Both arms of a chair are closed loops in an upright plane, 257 mm from the chair's middle, and each is split on that plane; this is the half on the sitter's right, used in both arms, so 40,000 a year. From the column's axis (forward positive) and the seat board's underside, M8 screws with 14 mm heads cross the loop at (-244, 143), (-231, 218), (-158, 47) and (-4, 47) mm, each through an 11 mm steel sleeve into a 14 mm bush that ends 7 mm from the split; the other half has a groove 1.3 mm wide and 3 mm deep along the middle of its rim. The seat's side comes within 15 mm of the split, and within 13 mm round the two lower bushes, the back's side within 14 mm, and within 13 mm round the two upper ones, the armrest takes 750 N down, and each loop passes on 334 N of rearward push from the back, acting 516 mm up.

The same half lies outside on the right arm and inside on the left, so every screw point must accept either a screw head or a bush. Each has a 15 mm bore down to a seat 7 mm from the split, and an 11 mm hole for the sleeve.

It is injection moulded in PA6-GF30 and painted. Split on the middle plane, the loop can be hollow without loose cores. The wall is 3.5 mm, and the screw pillars are about 3 mm thick, so they don't sink. A tongue 1.1 mm wide and 2.9 mm high runs round the rim and is bonded into the other half's groove.

The lower run is 12 mm deep from the split, which clears the seat by 3 mm, and by 1 mm round the bushes. Joined, it is an oval 34 × 24 mm. If it took the back's 334 × 0.469 = 157 N m alone it would see about 75 MPa, but the closed loop shares that with the armrest. The armrest widens to 26 mm a side for the forearm. Two raised beads cross the loop; the one beside the back is 1.8 mm high and clears it by 0.2 mm.

The model, in FreeCAD:

```python
"""Right arm shell, drawn lying flat: x is forward and y up (the chair's z) from the column's axis and the seat board's underside.
The split is on z = 0, and z points to the sitter's right."""

from itertools import accumulate
from math import copysign, cos, dist, radians, sin
import FreeCAD as App
import Part
from FreeCAD import Vector

ANCHOR_X, ANCHOR_Z = (-158, -4), 47
BACK_X = -244
BACK_Z = 100
BACK_FOOT, BACK_BEND, SWELL = 61, 100, 17
BACK_BOSSES = (43, 120)
ARM_WALL = 3.5
ARM_SEAT = 7
ARM_BORE = 15
TONGUE_W = 1.1
TONGUE_H = 2.9
SPACER_D = 11
ARM_ROWS = [(-221, 243, 16, 12), (-234, 218, 17, 12), (-244, 183, 17, 12), (-246, 143, 17, 12), (-237, 103, 17, 12), (-210, 68, 17, 12), (-168, 47, 17, 12),
            (-122, 39, 17, 12), (-65, 39, 17, 12), (-6, 49, 17, 12), (44, 70, 17, 12), (84, 100, 16, 12), (108, 133, 16, 12), (119, 166, 15, 15),
            (111, 199, 14, 21), (80, 229, 12, 26), (23, 253, 11, 26), (-61, 268, 11, 22), (-134, 271, 11, 18), (-188, 262, 13, 14)]  # x, z, half depth, half width
ARM_LINE, ARM_BEADS = [row[:2] for row in ARM_ROWS], (0, 12)
ARM_KNOTS = [0.0, *accumulate(map(dist, ARM_LINE, ARM_LINE[1:] + ARM_LINE[:1]))]
BEAD_ROWS = [(-3, -1), (-1.8, 1), (0, 1.8), (1.8, 1), (3, -1)]  # along the loop, above its skin
MAX_DEGREE = 8  # of the lofted skins


def turned(*points):
    """A solid of revolution about z, from (radius, height) corners."""
    outline = Part.makePolygon([Vector(r, 0, h) for r, h in (*points, points[0])])
    return Part.Face(outline).revolve(Vector(0, 0, 0), Vector(0, 0, 1), 360)


def oval(a, b, angle, full=2.6):
    """A point on an oval that is fuller than an ellipse."""
    return tuple(size * copysign(abs(round(v, 9)) ** (2 / full), v) for size, v in ((a, cos(radians(angle))), (b, sin(radians(angle)))))


def closed_curve(points):
    """A smooth closed curve through points."""
    first, last = ARM_KNOTS[1], ARM_KNOTS[-1] - ARM_KNOTS[-2]
    start = (points[1] - points[-1]) * (1 / (first + last))
    poles = [points[0], points[0] + start * (first / 3), *points[1:], points[0] - start * (last / 3), points[0]]

    # The inner poles of a cubic spline with set end slopes, solved by repeated sweeps
    knots = [ARM_KNOTS[0], *ARM_KNOTS, ARM_KNOTS[-1]]
    for _ in range(40):
        for i in range(1, len(points)):
            a, b, c, d, e = knots[i - 1:i + 4]
            before = (d - c) ** 2 / ((d - b) * (d - a))
            after = (c - b) ** 2 / ((d - b) * (e - b))
            poles[i + 1] = (points[i] - poles[i] * before - poles[i + 2] * after) * (1 / (1 - before - after))

    curve = Part.BSplineCurve()
    curve.buildFromPolesMultsKnots(poles, [4] + [1] * (len(points) - 1) + [4], ARM_KNOTS, False, 3)
    return curve.toShape()


def flat_face(*wires):
    """A plane face in an outer wire, less any inner one."""
    return Part.makeFace(list(wires), "Part::FaceMakerBullseye")


def sewn_solid(faces):
    """A solid from the faces around it."""
    skin = Part.makeCompound(faces)
    skin.sewShape()
    return Part.makeSolid(skin)


ARM_CURVE = closed_curve([Vector(x, z, 0) for x, z in ARM_LINE])
SEAT_BOSSES = [(x, ANCHOR_Z) for x in ANCHOR_X]

# The lower boss is on the side tube's upright foot, the upper one on the straight rise after the swell
swell = radians(SWELL)
rise = BACK_BOSSES[1] - BACK_FOOT - BACK_BEND * swell
FRAME_BOSSES = [
    (0, BACK_BOSSES[0]),
    (BACK_BEND * (1 - cos(swell)) + rise * sin(swell), BACK_FOOT + BACK_BEND * sin(swell) + rise * cos(swell)),
]
ARM_HOLES = [(BACK_X + x, BACK_Z + z) for x, z in FRAME_BOSSES] + SEAT_BOSSES


def arm_section(row, wall, ahead=0):
    x, z, a, b = row
    along = ARM_CURVE.tangentAt(ARM_KNOTS[ARM_ROWS.index(row)])
    across = along.cross(Vector(0, 0, 1))
    points = (oval(a - wall, b - wall, angle) for angle in (0, 8, 24, 45, 68, 90, 112, 135, 156, 172, 180))
    return [Vector(x, z, v or -0.5 * (wall == ARM_WALL)) + along * ahead + across * u for u, v in points]


def arm_rings(wall):
    """Closed wires around the arm, from its outer rim over the top to its inner rim."""
    sections = [arm_section(row, wall) for row in ARM_ROWS]
    return [Part.Wire([closed_curve(ring)]) for ring in zip(*sections)]


def arm_form(wall):
    """A solid under a smooth skin, on a flat ring."""
    rings = arm_rings(wall)
    skin = Part.makeLoft(rings, False, False, False, MAX_DEGREE)
    return sewn_solid(skin.Faces + [flat_face(rings[0], rings[-1])])


def arm_bead(row):
    wires = []
    for ahead, rise in BEAD_ROWS:
        arch = arm_section(row, -rise, ahead)
        curve = Part.BSplineCurve()
        curve.interpolate(arch)
        wires.append(Part.Wire([curve.toShape(), Part.LineSegment(arch[-1], arch[0]).toShape()]))
    bead = Part.makeLoft(wires, True, False, False, MAX_DEGREE)

    # The underside becomes a true plane, so that it merges with the arm's rim
    base, *skin = sorted(bead.Faces, key=lambda face: face.CenterOfMass.z)
    return sewn_solid(skin + [flat_face(base.OuterWire)])


def arm_tongue():  # is bonded into the other shell's groove
    near, far = arm_rings((ARM_WALL - TONGUE_W) / 2), arm_rings((ARM_WALL + TONGUE_W) / 2)
    down = Vector(0, 0, -TONGUE_H)
    return [
        flat_face(near[0], far[0]).extrude(down),
        flat_face(far[-1], near[-1]).extrude(down),
    ]


def at_holes(shape):
    return [shape.translated(Vector(x, z, 0)) for x, z in ARM_HOLES]


def make_arm_shell():
    pillar = turned((0, -1), (8.6, -1), (8.8, 3.5), (10.3, 4), (10.6, 20), (0, 20))
    bore = turned((0, -1), (SPACER_D / 2, -1), (SPACER_D / 2, ARM_SEAT), (ARM_BORE / 2 - 0.2, ARM_SEAT), (ARM_BORE / 2, 20), (0, 20))
    cavity = arm_form(ARM_WALL).cut(at_holes(pillar))

    shell = arm_form(0)
    for k in ARM_BEADS:
        shell = shell.fuse(arm_bead(ARM_ROWS[k]))
    shell = shell.cut(cavity).cut(at_holes(bore))
    for rib in arm_tongue():
        shell = shell.fuse(rib)
    return shell.removeSplitter()


result = make_arm_shell()
Part.show(result)
```
